- Turns a drone's rotor shaft and passes the rotor's lift to a bearing.
- Heights are measured up from the shoulder of the shaft's head.
- Pinion: PA6, 9 teeth, module 0.3, 20°, profile shift +0.3, from −0.4 to 2.6 mm; centres 11.55 mm.
- Shaft: head 3 mm across below the shoulder, then a 2.1 mm knurl 3.6 mm long, then a 1.97 mm ground journal. The gear goes on from the journal's end.
- Bearing: bronze flange 5.2 mm across, face at 4.3 mm; 0.4 mm of end play.
- The motor's face, at 3.5 mm, overhangs the gear's edge. So does the 3 mm nose round its shaft, which reaches down to 3.0 mm.
- Ratio between 7 and 8. Torque up to 8.5 mN·m, lift 0.7 N, 5,000 rpm, no added grease.

With a 9-tooth pinion, centres of 11.55 mm give 2 × 11.55 / 0.3 − 9 = 68 teeth, a ratio of 7.56. Acetal suits both jobs, the teeth and a hub that rubs on bronze without added grease.

The rim is 2.1 mm wide and stays at least 0.9 mm under the motor's face and 0.4 mm under its nose, even when lift takes up the end play. A 1 mm web joins it to the hub and about matches the 1.1 mm of rim behind the teeth, so the moulding cools evenly. Five 3.6 mm holes lighten the web.

The hub is 4.8 mm across and 3.9 mm long, from the shaft's shoulder to 0.4 mm below the bearing. Lift goes straight through it, so the press fit carries torque only: 8.5 mN·m / 1.05 mm = 8 N at the knurl. The 2.01 mm bore passes over the journal and grips just the knurl, 0.09 mm tight. A small lead-in at its lower end starts it on the knurl.

CAD program (CadQuery, mm):

```python
"""Main gear. Teeth from z = 0 up, 0.1 above the shaft's shoulder; the web lies amid them.
GEAR_Z, GEAR_HUB_Z, GEAR_HUB_TOP and TOWER_BOTTOM count from the floor under the drone, with the shoulder at 27.5."""

import math
import cadquery as cq

DRAFT = 2
MODULE = 0.3
GEAR_TEETH = 68
PRESSURE_ANGLE = 20
SHIFT = 0.3
DEDENDUM = 1.4
GEAR_THINNED = 0.08
GEAR_Z, GEAR_WIDTH, GEAR_WEB, GEAR_RIM_D = 27.6, 2.1, 1, 17.2
GEAR_HUB_D, GEAR_HUB_Z, GEAR_HOLE_D, GEAR_HOLES, GEAR_HOLE_R = 4.8, 27.5, 3.6, 5, 5.4
KNURL_D, PRESS = 2.1, 0.09  # the gear slides down the journal and is pressed only onto the knurl, whose crests sink into its bore
TOWER_BOTTOM = 32.4
BUSH_FLANGE = (5.2, 0.6)
END_PLAY = 0.4
GEAR_HUB_TOP = TOWER_BOTTOM - BUSH_FLANGE[1] - END_PLAY


def tan(degrees):
    return math.tan(math.radians(degrees))


def polar(r, degrees):
    return r * math.cos(math.radians(degrees)), r * math.sin(math.radians(degrees))


def post(d, z0, z1, draft):
    """A round boss or core pin, d across at its tip z1, that widens toward its root z0."""
    root = d / 2 + abs(z1 - z0) * tan(draft)
    profile = cq.Workplane("XZ").polyline([(0, z0), (root, z0), (d / 2, z1), (0, z1)]).close()
    return profile.revolve(360, (0, 0), (0, 1))


def gear_outline(teeth, shift, thinned):
    """Involute teeth, the first centred on +x; each flank is the arc through three of its points."""
    pitch, alpha = MODULE * teeth / 2, math.radians(PRESSURE_ANGLE)
    base, tip, root = pitch * math.cos(alpha), pitch + MODULE * (1 + shift), pitch - MODULE * (DEDENDUM - shift)
    thick = MODULE * (math.pi / 2 + 2 * shift * math.tan(alpha)) - thinned

    def flank(r, tooth, side):
        roll = math.acos(base / r)
        half = thick / (2 * pitch) + math.tan(alpha) - alpha - math.tan(roll) + roll
        return polar(r, 360 * tooth / teeth + side * math.degrees(half))

    outline = cq.Workplane("XY").moveTo(*flank(root, 0, -1))
    for k in range(teeth):
        up, down = ([flank(r, k, side) for r in (root, (2 * root + tip) / 3, tip)] for side in (-1, 1))
        if k > 0:
            outline = outline.lineTo(*up[0])
        outline = outline.threePointArc(up[1], up[2]).lineTo(*down[2]).threePointArc(down[1], down[0])
    return outline.close()


dish = (GEAR_WIDTH - GEAR_WEB) / 2
hub_bottom, hub_top = GEAR_HUB_Z - GEAR_Z, GEAR_HUB_TOP - GEAR_Z

holes = (
    cq.Workplane("XY")
    .polarArray(GEAR_HOLE_R, 0, 360, GEAR_HOLES)
    .circle(GEAR_HOLE_D / 2)
    .extrude(GEAR_WIDTH)
)
bore = (
    cq.Workplane("XY", origin=(0, 0, hub_bottom))
    .circle((KNURL_D - PRESS) / 2)
    .extrude(hub_top - hub_bottom)
)

result = (
    gear_outline(GEAR_TEETH, -SHIFT, GEAR_THINNED)
    .extrude(GEAR_WIDTH)
    .cut(post(GEAR_RIM_D, -1, dish, draft=5))
    .cut(post(GEAR_RIM_D, GEAR_WIDTH + 1, GEAR_WIDTH - dish, draft=5))
    .union(post(GEAR_HUB_D, GEAR_WIDTH / 2, hub_bottom, draft=DRAFT))
    .union(post(GEAR_HUB_D, GEAR_WIDTH / 2, hub_top, draft=DRAFT))
    .cut(holes)
    .cut(bore)
    .cut(post(KNURL_D - PRESS, hub_bottom, hub_bottom + 0.4, draft=30))
)
```
